Four columns lift the gantry of a welding machine above its table. This is the upright between a column's foot plate and top plate.

- Distance between the plates: 431 mm. Both are welded on. Heights below are from the lower end.
- Cables enter from the rear at 358 mm, through a grommet for a 40 mm hole, and go down inside. The foot plate has an 84 mm square opening.
- On the right-hand face a cable tray is held by two M4 screws at 308 mm, 28 mm either side of the centre line.
- Load at the top: up to 1.1 kN front to rear, when a drive brakes at its peak. The top may move 0.1 mm.
- One part for all four places, 240 a year.

Stiffness and the cable way both ask for a wide hollow section. I choose 100 x 100 x 4 mm S235 tube, sawn to 431 mm. Its inside is 92 mm wide, so it doesn't narrow the opening in the foot plate.

As a cantilever it moves 1,100 × 431³/(3 × 210,000 × 2.36 × 10⁶) = 0.06 mm at the top. The stress at the foot is only about 10 MPa, so it is movement that sizes the tube.

The 40 mm cable hole is in the rear face near the top, where the bending moment is small. The tray's M4 threads are cut straight into the 4 mm wall. That gives more than five turns, enough for a light tray, and needs no inserts. A 5.5 mm vent hole is drilled in the left face.

All holes come from one jig. Columns without a tray keep their two unused threads, so there is only one part.

The part in CadQuery (millimetres):

```python
"""Column tube. Here z counts from the floor under the machine; the tube's lower end is at z = 662."""

import cadquery as cq

PLATE = 12
TABLE_Z = 650
COLUMN = 100
COLUMN_WALL = 4
COLUMN_H = 455
COLUMN_VENT, COLUMN_VENT_D = (-10, 983), 5.5
COLUMN_PORT_Z = 1020
COLUMN_PORT_D = 40
TRAY_SCREWS_Y = (-28, 28)
TRAY_SCREW_Z = 970


def rounded_bar(w, h, r):
    return (
        cq.Workplane("XY", origin=(0, 0, TABLE_Z + PLATE))
        .rect(w, h)
        .extrude(COLUMN_H - 2 * PLATE)
        .edges("|Z")
        .fillet(r)
    )


def tube(w, h, wall):
    return rounded_bar(w, h, 2 * wall).cut(rounded_bar(w - 2 * wall, h - 2 * wall, wall))


port = (
    cq.Workplane("XZ", origin=(0, COLUMN / 2, COLUMN_PORT_Z))
    .circle(COLUMN_PORT_D / 2)
    .extrude(COLUMN_WALL)
)
vent = (
    cq.Workplane("YZ", origin=(-COLUMN / 2, 0, 0))
    .moveTo(*COLUMN_VENT)
    .circle(COLUMN_VENT_D / 2)
    .extrude(COLUMN_WALL)
)
tray_screws = (
    cq.Workplane("YZ", origin=(COLUMN / 2, 0, 0))
    .pushPoints([(y, TRAY_SCREW_Z) for y in TRAY_SCREWS_Y])
    .circle(4 / 2)
    .extrude(-COLUMN_WALL)
)

result = tube(COLUMN, COLUMN, COLUMN_WALL).cut(port).cut(vent).cut(tray_screws)
```
